In our pipette a pawl rides down inside this part and may reach a toothed rack outside it only for the last 1, 2, 3, 4 or 5 teeth, as the user selects. Zero is the shelf it turns on.
- **Shelf:** 2.5 mm thick, 6.2 mm hole. A stop disc below is driven by our part at −4.5 to −2.5 mm. A 2.2 × 9.5 mm tapping screw from below, its head seated at −6 mm, holds the disc to our part.
- **Room:** 19.9 mm wide at zero, opening 0.5° a side, with a 1.3 mm corner fillet.
- **Pawl:** 3 mm wide, nose ramp 2.4 mm high. Each stroke leaves the driven tooth at +3.35 mm; pitch 1 mm.
- **Plunger:** 16.8 mm across, must stop at +15.5 mm under 33 N. Its return spring is 5.6 mm inside and seats at +2 mm.
- **Setting wheel:** 20.3 mm bore with a 3 mm dog, fits at +65.2 to +68.2 mm.

Five settings, 72° apart. Runs dry. 15,000 a year.

The wall itself is the cam: it keeps the pawl folded, except where a notch lets it swing out. For setting n the tooth to catch stands at 3.35 + n mm. I put the notch's top edge one ramp height, 2.4 mm, above that, so the nose comes out between two teeth. The tops lie at 6.75 to 10.75 mm. The notches are 5 mm wide at the top for a 3 mm pawl and run out through the bottom, so they need no slides.

Acetal runs dry against the pawl, plunger and shelf. The outside is 19.2 mm at the base and the wall about 1.1 mm, with 0.5° of draft. A hollow post ends at +15.5 mm and stops the plunger: 33 N on 13.5 mm² is 2.4 MPa. It also centres the return spring.

A 6 mm spindle with a flat drives the disc and has a 1.8 mm pilot hole for its screw, and a bead and slot at the top take the wheel.

The part in FreeCAD (millimetres):

```python
"""Cam sleeve. Z runs up its axis; the shelf's top, zero in the brief, is at z = 101.5."""

import math
import FreeCAD as App
import Part
from FreeCAD import Vector

DRAFT, SHUT_OFF = 0.5, 4
SLOPE = math.tan(math.radians(DRAFT))
RUN = 0.2
RING, WHEEL_RING, SEAT = 0.3, 0.45, 3
SHELF_Z = 99
SHELF_TOP = 101.5
PITCH, STROKE, TEETH = 1, 8.5, 49
RESERVE = 1
FILLS = [RESERVE + TEETH // setting * setting * PITCH for setting in range(1, 6)]
CLICK = 360 / len(FILLS)
PAWL_END, LOST_MOTION = 104.5, 0.35  # the pawl's lowest point, and the travel that play and give in the drive take from it
LAST_TOOTH = PAWL_END + LOST_MOTION  # where each stroke leaves the tooth that it drove
SLEEVE_R, SLEEVE_BORE_R, SLEEVE_FLOOR, SLEEVE_TOP, SLEEVE_CHAMFER = 9.6, 8.5, 103.5, 169.7, 1.1
SLEEVE_TOP_R = SLEEVE_R + (SLEEVE_TOP - SEAT - SHELF_TOP) * SLOPE
NOTCH_W = 5
NOTCH_LEAD = 2.4
SPINDLE_D, SPINDLE_FLAT, SPINDLE_Z, POST_D, DOG_W = 6, 2, 97, 5, 3
CARRIER_Z = 125.5
SCREW_PILOT = 1.8


def block(x, y, z):
    """A box between limits; a single number is a width about the axis."""
    spans = [v if isinstance(v, tuple) else (-v / 2, v / 2) for v in (x, y, z)]
    return Part.makeBox(*(b - a for a, b in spans), Vector(*(a for a, b in spans)))


def turned(*points):
    """A solid of revolution about Z from (radius, z) points."""
    outline = [Vector(r, 0, z) for r, z in points]
    profile = Part.Face(Part.makePolygon(outline + outline[:1]))
    return profile.revolve(Vector(0, 0, 0), Vector(0, 0, 1), 360)


def snap_ring(r, z, height=RING, lead=1):
    """A bead on radius r with its crest at z, or its groove; the long slope leads in, the short one holds"""
    root, hold = r - math.copysign(0.3, height), z - abs(height) * lead
    return turned((root, hold), (r, hold), (r + height, z), (r + height, z + 0.2 * lead), (r, z + 1.1 * lead), (root, z + 1.1 * lead))


def notch(setting):
    """The opening through which the pawl reaches the rack for the last teeth of its stroke."""
    top, depth = LAST_TOOTH + setting * PITCH + NOTCH_LEAD, 12
    sections = []
    for z, spread in ((top, 0), (top - depth, depth * math.tan(math.radians(SHUT_OFF)))):
        x, y = NOTCH_W / 2 + spread, 2 + spread
        corners = [Vector(-x, -SLEEVE_R - y, z), Vector(x, -SLEEVE_R - y, z),
                   Vector(x, -SLEEVE_R + y, z), Vector(-x, -SLEEVE_R + y, z)]
        sections.append(Part.makePolygon(corners + corners[:1]))
    opening = Part.makeLoft(sections, True, True)
    return opening.rotated(Vector(0, 0, 0), Vector(0, 0, 1), -CLICK * (setting - 1))


# Holds the pawl off the rack, but for one notch a setting; its post ends the stroke
post, mouth = CARRIER_Z - STROKE, SLEEVE_BORE_R + (SLEEVE_TOP - SLEEVE_FLOOR) * SLOPE
sleeve = turned((SCREW_PILOT / 2, SPINDLE_Z), (SPINDLE_D / 2, SPINDLE_Z), (SPINDLE_D / 2, SHELF_TOP),
                (SLEEVE_R - SLEEVE_CHAMFER, SHELF_TOP), (SLEEVE_R, SHELF_TOP + SLEEVE_CHAMFER), (SLEEVE_TOP_R, SLEEVE_TOP - SEAT),
                (SLEEVE_TOP_R, SLEEVE_TOP), (mouth + 0.4, SLEEVE_TOP), (mouth, SLEEVE_TOP - 1), (SLEEVE_BORE_R, SLEEVE_FLOOR),
                (POST_D / 2 + 0.15, SLEEVE_FLOOR), (POST_D / 2, post), (1.4, post), (1.25, 106), (SCREW_PILOT / 2, 106))
sleeve = sleeve.fuse(snap_ring(SLEEVE_TOP_R, SLEEVE_TOP - SEAT, WHEEL_RING)).removeSplitter()
for setting in range(1, len(FILLS) + 1):
    sleeve = sleeve.cut(notch(setting))
sleeve = sleeve.cut(block(SPINDLE_D, (SPINDLE_FLAT, SPINDLE_D), (SPINDLE_Z, SHELF_Z)))
sleeve = sleeve.cut(block(DOG_W + RUN, (POST_D, 2 * SLEEVE_R), (SLEEVE_TOP - SEAT, SLEEVE_TOP)))

result = sleeve.removeSplitter()
Part.show(result)
```
